Before each dive season a vacuum is drawn on a diving vehicle's hull through a spare port, which then has to be shut against 50 m of fresh or salt water and opened again at the next service. The port is M10 x 1 through a 10 mm thick anodised aluminium cap, with a seat in its outer face 13.5 mm across and 1.2 mm deep for a 10 x 1.5 O-ring. The nearest connector, 15 mm across, has its centre 21 mm away, and 150 closures are wanted a year.

A solid screw with a hexagon head is enough: pressure pushes it inward with at most 0.5 MPa × 143 mm² = 72 N, and the O-ring does the sealing. I turn it from hexagon bar in 6061 and anodise it. Stainless steel would be stronger than this needs, and would form a couple with the aluminium cap in salt water.

The bar is 14.3 mm across flats, so the head just covers the 13.5 mm seat, and its corners still leave 5 mm to the connector beside it. The head is 8 mm high, which gives a spanner a full grip on a part that is undone at every service.

Under the head, 1 mm of plain 10 mm shoulder keeps the O-ring off the thread. A relief follows, then thread to the end of the 10 mm stud, which finishes flush with the cap's inner face.

The model, in FreeCAD:

```python
"""Test plug."""

import math

import FreeCAD as App
import Part
from FreeCAD import Vector

LEAD_IN = 0.6  # chamfer at the start of a thread
CAP_FLANGE_T = 2
CAP_FLOOR = 8
PORT_THREAD = 10
GLAND_AF = 14.287
GLAND_SHOULDER, GLAND_THREAD_AT = 1, 2.3  # the shoulder backs the O-ring against the water
CAP_STUD_L, TEST_PLUG_H = CAP_FLANGE_T + CAP_FLOOR, 8

stud_l = CAP_STUD_L
head_h = TEST_PLUG_H

root = PORT_THREAD - 1.3

corner_r = GLAND_AF / 2 / math.cos(math.radians(30))
corners = [
    Vector(corner_r * math.cos(math.radians(60 * i)), corner_r * math.sin(math.radians(60 * i)), 0)
    for i in range(6)
]
head = Part.Face(Part.makePolygon(corners + [corners[0]])).extrude(Vector(0, 0, head_h))

lead_in = Part.makeCone(PORT_THREAD / 2 - LEAD_IN, PORT_THREAD / 2, LEAD_IN, Vector(0, 0, -stud_l))
thread = Part.makeCylinder(PORT_THREAD / 2, stud_l - LEAD_IN - GLAND_THREAD_AT, Vector(0, 0, -stud_l + LEAD_IN))
relief = Part.makeCylinder(root / 2, GLAND_THREAD_AT - GLAND_SHOULDER, Vector(0, 0, -GLAND_THREAD_AT))  # thread relief
shoulder = Part.makeCylinder(PORT_THREAD / 2, GLAND_SHOULDER, Vector(0, 0, -GLAND_SHOULDER))

body = head.multiFuse([shoulder, relief, thread, lead_in]).removeSplitter()

result = body
Part.show(result)
```
